- Keeps a small bevel pinion's bearing from moving outward under the gear's thrust, in a robot's wrist.
- Datum: the outward face of the bearing, 20 × 42 × 12. Only its outer ring may be touched.
- The bearing's bore, 42 across, runs on for 30 beyond the datum.
- A reducer's case closes it, with its flat end 31 from the datum.
- A shaft 25 across turns inside at up to 3400 rpm.
- Gear torque 1.9 N m peak at a mean radius of 15 mm; 20° teeth at a 45° cone.
- Runs in grease; 400 a year.

The thrust is small: 1.9/0.015 = 127 N at the teeth, times tan 20° and sin 45°, is about 33 N. Any metal tube would carry it, so I turn this one from 6061 tube, the same metal family as the housings round it and quick to cut.

What matters is its length. At 31 mm it fills the space from bearing to reducer case. Shorter, and the pinion could creep out of mesh; longer, and it would hold the reducer off its seat.

It is 41.9 outside, so it slides into the bore by hand after the bearing is pressed home. The inside is 36: the 3 mm wall bears on the outer ring only and stays 5.5 mm clear of the shaft. Both ends are chamfered 0.5 mm.

The model, in build123d:

```python
"""Thrust sleeve."""

import math
from dataclasses import dataclass
from build123d import *

LOOSE_FIT = 0.1  # the sleeve is this much under its bore, across


def polar(r, angle):
    return r * math.cos(math.radians(angle)), r * math.sin(math.radians(angle))


def circle(across, count, start=0):
    return tuple(polar(across / 2, start + 360 * k / count) for k in range(count))


@dataclass(frozen=True)
class StrainWave:
    """A strain-wave reducer with a crossed-roller bearing. Its origin is the back of its flange, and its output looks along +z."""
    flange: float
    thick: float
    output: float
    long: float
    pilot: float
    pilot_long: float
    bolts: tuple
    bolt: int
    taps: tuple
    tap: int
    spline: float
    shaft: float
    shaft_long: float
    hollow: float
    case_pin: tuple
    output_pin: tuple


WAVE25 = StrainWave(106, 18, 90, 31, 84, 4, circle(98, 12, 15), 4, circle(77, 8), 5, 62, 14, 18, 0, (49, 0), polar(33, 22.5))
TILT_NOSE = 82
PINION_BEARING_X = -35


def chamfered(outside, inside=None, c=0.5):
    """Breaks the four end corners of a turned profile."""
    def ends(side, way):
        (r0, z0), (r1, z1) = side[0], side[-1]
        step = math.copysign(c, z1 - z0)
        return [(r0 + way * c, z0), (r0, z0 + step), *side[1:-1], (r1, z1 - step), (r1 + way * c, z1)]
    return ends(outside, -1), ends(inside, 1) if inside else [(0, outside[-1][1]), (0, outside[0][1])]


def blank(profile):
    """Revolves a profile in the part that is being built."""
    with BuildSketch(Plane.XZ) as section:
        Polygon(*profile[0], *profile[1], align=None)
    revolve(section.sketch, axis=Axis.Z)


THRUST_LONG = TILT_NOSE - WAVE25.pilot_long + PINION_BEARING_X - 12
THRUST_SLEEVE = chamfered([(21 - LOOSE_FIT / 2, 0), (21 - LOOSE_FIT / 2, THRUST_LONG)], [(18, THRUST_LONG), (18, 0)])

with BuildPart() as part:
    blank(THRUST_SLEEVE)

result = part.part
```
